- The button on top of a drone's battery, pressed with a thumb to switch it on.
- Datum: outer surface of the battery case at the button's centre; depths go down from there.
- Hole in the case: 13.4 mm. Around it, the case's inner face is 2.3 mm deep and 15.4 mm across.
- Below the centre is a switch with a 2 mm plunger, its tip 3.9 mm deep. It works at 2.5 N over 0.4 mm and returns by its own spring.
- The switch's body, 5.2 mm square, begins 4.9 mm deep.
- The button must be flush at rest, must not fall out, and goes in from inside the case.
- 500,000 a year.

The switch has its own return spring, so the button only has to pass on the thumb's push and stay in place. One PC-ABS moulding does both.

Its face is 13 mm wide, which leaves 0.2 mm all round in the hole, and lies flush with the case. Under it, a flange 15 mm across and 1 mm thick rests against the inner face of the case, so the button can go down but not out.

A stem in the middle reaches exactly to the plunger's tip. It is a tube, 2 mm across there and 2.3 mm at its root, for draft. Longer, it would hold the switch half pressed; shorter, the button would rattle.

The rest is hollow under a 1.2 mm face, with a side wall of about 1.1 mm, so the visible top does not sink there. Over a solid stem it would: the root would be 2.3 mm of plastic under a 1.2 mm face, where a rib of about 0.7 mm is the most that leaves no clear mark. So the stem's wall is 0.7 mm thick at the root and 0.5 mm at the tip, round a bore that widens from 0.9 to 1 mm. A cross of two 0.7 mm ribs would be 1 mm thick where they meet. The mould parts under the flange, and one core, with a pin for the bore, forms the hollow and the stem. The upper edge has a 0.4 mm radius for the thumb.

CAD program (build123d, mm):

```python
"""Power button. z points up, and the case's outer surface at the button's centre is at z = 60.9."""

from functools import cache
from build123d import *

PACK_BOARD_Z = 53.5  # underside of the circuit board that carries the switch
BUTTON_D = 13
ADD = Mode.ADD


def anticlockwise(points):
    area = sum(a[0] * b[1] - b[0] * a[1] for a, b in zip(points, [*points[1:], points[0]]))
    return list(points) if area > 0 else list(points)[::-1]


def sketch(points):
    """A polygon; a third number rounds that corner. A finished sketch passes through."""
    if not isinstance(points, (list, tuple)):
        return points
    points = anticlockwise(points)
    with BuildSketch() as drawn:
        Polygon(*(p[:2] for p in points), align=None)
        for p in points:
            if p[2:] and p[2]:
                fillet(drawn.vertices().sort_by_distance((*p[:2], 0))[0], p[2])
    return drawn.sketch


def turned(profile, mode=ADD):
    """Revolves (r, z) points about z."""
    revolve(Plane.XZ * sketch(profile), Axis.Z, mode=mode)


BUTTON_SEAT = 58.6
SWITCH_TOP = PACK_BOARD_Z + 3.5


@cache
def make_power_button():
    r = BUTTON_D / 2
    with BuildPart() as button:
        # the stem is a tube: a solid one would leave a sink mark in the top
        turned([(0.5, SWITCH_TOP), (1, SWITCH_TOP), (1.15, 59.7), (r - 1.1, 59.7), (r - 1, BUTTON_SEAT - 1), (r + 1, BUTTON_SEAT - 1),
                (r + 1, BUTTON_SEAT), (r, BUTTON_SEAT), (r, 60.9, 0.4), (0, 60.9), (0, 59.7), (0.45, 59.7)])
    return button.part


result = make_power_button()
```
